Inside a sealed electronics tube, a flat tray is fixed at one end only. Its free end needs support from the tube, which is pushed over the finished, wired tray.
- Tube bore: 142.87 mm, bare aluminium. Its axis is the datum.
- Two brackets on the tray meet this part with M4 screws, 64 mm to each side of the axis and level with it. They are bare aluminium, 12 mm wide and centred on the screws, with 4.5 mm holes, and reach 12 mm below the axis.
- A leak probe, 20 × 7 × 3 mm, sits at the lowest practical point on two M3 screws 13 mm apart.
- Cable bundles pass through the middle: leave 100 mm clear.
- Load: 10 N steady, 50 N in a knock. Dry air, warm from the electronics.
- It must not scrape the tube or shed metal.
- Yearly need: 12.

A ring does the whole job: it can rest on the tube at any point of its rim and leaves the middle open. I cut it from 6 mm acetal sheet by laser. Acetal slides on bare aluminium without scoring it, and any shavings do not conduct.

The outside is 142 mm, so there is 0.43 mm of room on each side while the tube goes on. The hole is 112 mm, which passes the cables and leaves a band 15 mm wide. The M4 holes fall near the middle of that band. They are tapped straight through, so each screw has up to 6 mm of thread, enough for 50 N, and no nuts can drop among the boards.

The probe's two M3 threads lie 64 mm below the axis. Its lower edge then stands 3 to 4 mm above the tube's wall.

The ring alone cannot keep all metal off the tube. On a bracket 12 mm wide, the lower outer edge lies 70 mm out and 12 mm down, which is 71.02 mm from the axis against the ring's 71 mm, and play in the screw holes can add 0.25 mm. Where the tube leans on that edge, it scrapes. A ring that stands proud of it would be over 142.5 mm across, with less than 0.2 mm of room on each side, and acetal takes that up when it warms by some 30 °C. So I ask the brackets' designer to make both 10 mm wide, still centred on their screws. Their edges then lie 70.04 mm from the axis, or 70.29 mm with the play, and stay at least 0.7 mm inside the ring's rim.

CAD program (CadQuery, mm):

```python
"""Tray steady."""

import cadquery as cq

SIDES = (-1, 1)
CLEAT_X = 64
STEADY_D = 142
STEADY_BORE = 112
STEADY_T = 6
PROBE_SCREW_X = 6.5

result = (
    cq.Workplane("XY")
    .circle(STEADY_D / 2)
    .circle(STEADY_BORE / 2)
    .extrude(STEADY_T)
    .faces(">Z")
    .workplane(origin=(0, 0, STEADY_T))
    .pushPoints([(s * CLEAT_X, 0) for s in SIDES])
    .hole(4)
    .pushPoints([(s * PROBE_SCREW_X, -CLEAT_X) for s in SIDES])
    .hole(3)
)
```
